- Stops a small ball bearing from leaving its seat, so that an encoder behind it keeps its gap.
- Datum: the face of the aluminium hub round the bearing. The bearing's outer ring is flush with it.
- Bearing: 17 outside; outer ring 13.5 inside; seal and inner ring within that must stay free. The shaft, 8 across, turns through the middle.
- Hub face: about 20.6 across, with two M2 threads, 4.2 deep, at 11 radius on opposite sides. Round each thread the face runs out into a lobe about 5.2 wide.
- Load: 33 N, pushing the ring out of its seat (58 N of thrust on the shaft, less 25 N from a spring that pushes the other way).
- Room: live solder terminals begin 2.4 above the hub face, so nothing may come near them. They carry 230 V and need 1.5 of air to earthed metal, this part included. All stand outside 11.6 radius, and at least 6.5 to the side of the line through the two threads.
- Dry inside the motor, warm.
- 60,000 a year.

With live terminals 2.4 above the face, height decides this part. A flat plate of DC01 steel, 1.5 thick, with countersunk screws leaves 0.9 free in height and has no heads standing up. That alone would be too little, but the terminals also stand 11.6 - 10.3 = 1.3 outside the body, and 3.4 beside the ears. The shortest way through air is √(0.9² + 1.3²) = 1.6, against 1.5 needed. With only 0.1 to spare, no solder or wire end may stick out of a terminal toward the plate. The countersinks are 4.6 wide and 1.1 deep, so a straight land of 0.4 remains under them.

The hole is 14.2. That covers the outer ring over 1.4 mm all round and keeps clear of the seal, which begins at 13.5.

The body is 20.6 across, like the hub, and two ears 6.2 wide carry the screws. Each screw holds 33 / 2 = 17 N. The inner corners between ear and disc have a radius of 1.5, equal to the thickness, which a blanking punch cuts without trouble.

It is stamped from strip, countersunk and zinc plated. A turned ring would cost more and do nothing better.

CAD program (CadQuery, mm):

```python
"""Bearing retainer."""

import math
import cadquery as cq

M2, M25, M3 = 2, 2.5, 3
CLEAR = {M2: 2.4, M25: 2.9, M3: 3.4}
RETAINER_T = 1.5
RETAINER_D = 20.6
RETAINER_HOLE = 14.2
RETAINER_EAR = 6.2
RETAINER_SCREW_R = 11
SINK_D = 4.6


def polar(r, angle):
    return r * math.cos(math.radians(angle)), r * math.sin(math.radians(angle))


def pinwheel(point, count=4):
    """A point and its like, turned evenly about the axis."""
    r, angle = math.hypot(*point), math.degrees(math.atan2(point[1], point[0]))
    return [polar(r, angle + 360 * k / count) for k in range(count)]


RETAINER_HOLES = pinwheel((RETAINER_SCREW_R, 0), 2)

ears = (
    cq.Workplane("XY")
    .slot2D(2 * RETAINER_SCREW_R + RETAINER_EAR, RETAINER_EAR)
    .extrude(RETAINER_T)
)

retainer = (
    cq.Workplane("XY")
    .circle(RETAINER_D / 2)
    .extrude(RETAINER_T)
    .union(ears)
    .edges("|Z")
    .filter(lambda e: abs(e.Center().x) < RETAINER_D / 2)
    .fillet(RETAINER_T)
    .faces(">Z")
    .workplane(origin=(0, 0, RETAINER_T))
    .hole(RETAINER_HOLE)
    .pushPoints(RETAINER_HOLES)
    .cskHole(CLEAR[M2], SINK_D, 90)
)

result = retainer
```
